Four motor leads leave a robot's elbow casting through a 34 mm hole, and this piece closes the hole round them. It seats on a machined face 68 mm across, concentric with the hole, with four M3 threads on a 54 mm circle at 45°, and it holds a strain relief gland with an M16 x 1.5 thread 6 mm long on the common axis. Only the pull of the leads loads it, a few newtons, but spatter and grinding dust reach it. Yearly need: 1,200.

A few newtons ask for no metal, but the spatter does: it leaves the arc as molten steel at some 1,500 °C. Acetal would carry the load, yet it melts near 170 °C and burns on once lit. So I turn the piece from aluminium 6061-T6 rod, which needs no paint and cannot rust under the gland.

The disc is 66 mm across, 1 mm inside the edge of its seat all round. It is 5 mm thick over most of its face. Round the bore a land 32 mm across rises to 6 mm, so the gland's whole thread is engaged and its collar has a clean face to tighten on.

Four counterbores leave 2 mm under the M3 heads. The heads are 3 mm high, so they end flush with the face and catch no leads. Dust can settle in their key sockets and in the 0.5 mm gap round each head, and is picked out before a key goes in. The outer edge has a 1 mm radius.

The model, in build123d:

```python
"""Cable outlet, turned from aluminium 6061-T6, as weld spatter reaches it."""

import math
from typing import NamedTuple
from build123d import *

FLOOR = Location()
X, Y, Z = Vector(1, 0, 0), Vector(0, 1, 0), Vector(0, 0, 1)
LEAD = 0.5  # lead-in chamfer
DRILL_POINT = 0.6  # the length of a 118 degree point over its radius
PITCH = {3: 0.5, 4: 0.7, 5: 0.8, 6: 1, 8: 1.25, 10: 1.5, 12: 1.75, 16: 1.5}  # M16 is the fine thread of a cable gland
TAP_DRILL = {3: 2.5, 4: 3.3, 5: 4.2, 6: 5, 8: 6.8, 10: 8.5, 12: 10.2, 16: 14.5}
CLEARANCE = {3: 3.4, 4: 4.5, 5: 5.5, 6: 6.6, 8: 9, 10: 11, 12: 13.5}
COUNTERBORE = {3: 6.5, 4: 8, 5: 10, 6: 11, 8: 15, 10: 18, 12: 20}
PORT_PITCH = 1
PORT_THREAD = 12


def seat(origin, out, across=None):
    """A place whose z points along out."""
    return Plane(origin, x_dir=across or (Y if abs(out.X) > 0.9 else X), z_dir=out).location


def point(place, x=0, y=0, z=0):
    return (place * Pos(x, y, z)).position


def way(place, direction=Z):
    return point(place, *direction) - place.position


def polar(r, angle):
    return r * math.cos(math.radians(angle)), r * math.sin(math.radians(angle))


def circle_of(d, count, first=0):
    return [polar(d / 2, first + 360 * k / count) for k in range(count)]


def outline(corners, inset=0):
    """A face through corners (x, y, radius), counter-clockwise, drawn in by inset."""
    spots, ends, edges = [Vector(c[0], c[1]) for c in corners], [], []
    for k, corner in enumerate(corners):
        come, go = (spots[k] - spots[k - 1]).normalized(), (spots[(k + 1) % len(spots)] - spots[k]).normalized()
        turn = math.atan2(come.cross(go).Z, come.dot(go))
        tip = spots[k] + Z.cross(come + go).normalized() * (inset / math.cos(turn / 2))
        r = max(corner[2] - inset * math.copysign(1, turn), 1) if len(corner) > 2 and corner[2] else 0
        leg = r * abs(math.tan(turn / 2))
        ends.append((tip - come * leg, tip + (go - come).normalized() * (r / math.cos(turn / 2) - r), tip + go * leg) if r else (tip,))
    for k, arc in enumerate(ends):
        if (arc[0] - ends[k - 1][-1]).length > 1e-6:
            edges.append(Edge.make_line(ends[k - 1][-1], arc[0]))
        if len(arc) > 1:
            edges.append(Edge.make_three_point_arc(*arc))
    return Face(Wire(edges))


def prism(corners, plane, height, draft=0, edge=0, inset=0):
    """An outline raised from a plane, with draft and a rounded far edge."""
    far = plane.offset(height)
    with BuildPart() as part:
        if draft:
            loft([plane * outline(corners, inset), far * outline(corners, inset + abs(height) * math.tan(math.radians(draft)))], ruled=True)
        else:
            extrude(plane * outline(corners, inset), amount=height, dir=plane.z_dir)
        if edge:
            fillet(part.faces().sort_by(Axis(far.origin, far.z_dir * height))[-1].edges(), edge)
    return part.part


def turned(profile, place=FLOOR):
    """A half section (radius, z, corner radius) revolved about the z of a place."""
    with BuildPart() as part:
        with BuildSketch(Plane.XZ):
            add(outline(profile))
        revolve(axis=Axis.Z)
    return part.part.moved(place)


class Cut(NamedTuple):
    """A machined feature. A face, rim, pocket, groove or spot has its floor at the spots and clears depth above them;
    a drill, blind drill, ream, tap, port or bore has its mouth there and goes depth down."""
    name: str
    kind: str
    out: Vector
    spots: list
    size: object  # a diameter, or the floor as a face
    depth: float
    cored: float = 0  # the diameter that is open before


def cutters(cuts):
    """The rooms that a list of machined features take out."""
    rooms = []
    for cut in cuts:
        if isinstance(cut.size, Face):
            rooms.append(Solid.extrude(cut.size, cut.out * cut.depth))
            continue
        r, deep, tip = cut.size / 2, -cut.depth, 0
        if cut.kind == "tap":
            core, end = TAP_DRILL[cut.size] / 2, deep - 2 * PITCH[cut.size]
            wall = [(core, end), (core, deep), (r, deep), (r, 0)]
        elif cut.kind == "port":
            core = r - PORT_PITCH / 2
            wall, tip = [(core, deep), (core, -PORT_THREAD), (r, -PORT_THREAD), (r, 2)], DRILL_POINT * core
        elif cut.kind == "blind drill":
            wall, tip = [(r, deep), (r, 0)], DRILL_POINT * r
        elif cut.kind == "bore":
            wall = [(r, deep), (r, -LEAD), (r + LEAD, 0)]
        else:
            wall = [(r, deep), (r, 0)] if cut.kind in ("drill", "ream") else [(r, 0), (r, cut.depth)]
        room = turned([(0, wall[0][1] - tip), *wall, (0, wall[-1][1])])
        rooms += [room.moved(seat(spot, cut.out)) for spot in cut.spots]
    return rooms


class Screws(NamedTuple):
    """A pattern of ISO 4762 screws. Their heads bear on the plane of place, and they pass through grip."""
    m: int
    length: float
    grip: float
    place: Location
    pattern: list = [(0, 0)]

    def spots(self, below=0):
        return [point(self.place, x, y, -below) for x, y in self.pattern]

    def holes(self):
        return Cut(f"holes for M{self.m}", "drill", way(self.place), self.spots(), CLEARANCE[self.m], self.grip + 0.5)

    def back_holes(self):
        return Cut(f"holes for M{self.m}", "drill", -way(self.place), self.spots(self.grip), CLEARANCE[self.m], self.grip + 0.5)

    def seats(self, above, d=None):
        return Cut(f"seats for M{self.m} heads", "spot", way(self.place), self.spots(), d or COUNTERBORE[self.m], above)

    def threads(self, depth=None):
        return Cut(f"M{self.m} threads", "tap", way(self.place), self.spots(self.grip), self.m, depth or math.ceil(self.length - self.grip + 2 * PITCH[self.m]))

    def at(self, place):
        return self._replace(place=place * self.place)


def below(z):
    """All that lies under a face at z which is drafted both ways from the parting."""
    rise = z + 200 * math.tan(math.radians(1.1))
    return prism([(-200, z - 30), (200, z - 30), (200, rise), (0, z), (-200, rise)], Plane.YZ.offset(-250), 500)


NECK_NEAR = -25
OUTLET = seat((-67, NECK_NEAR - 2, 92), -Y)
OUTLET_D, OUTLET_FLANGE = 66, 6
GLAND = 16
OUTLET_SCREWS = Screws(3, 8, 2, OUTLET * Pos(0, 0, 2), circle_of(54, 4, 45))
CABLE_OUTLET_CUTS = [OUTLET_SCREWS.at(OUTLET.inverse()).seats(4), OUTLET_SCREWS.at(OUTLET.inverse()).holes()]


def cable_outlet_profile(bore):
    return [(bore / 2, 0), (OUTLET_D / 2, 0), (OUTLET_D / 2, OUTLET_FLANGE - 1, 1), (17, OUTLET_FLANGE - 1), (16, OUTLET_FLANGE), (bore / 2, OUTLET_FLANGE)]


profile = cable_outlet_profile(GLAND)
cuts = CABLE_OUTLET_CUTS

with BuildPart() as piece:
    with BuildSketch(Plane.XZ):
        add(outline(profile))
    revolve(axis=Axis.Z)
    if cuts:
        add(cutters(cuts), mode=Mode.SUBTRACT)

result = piece.part
```
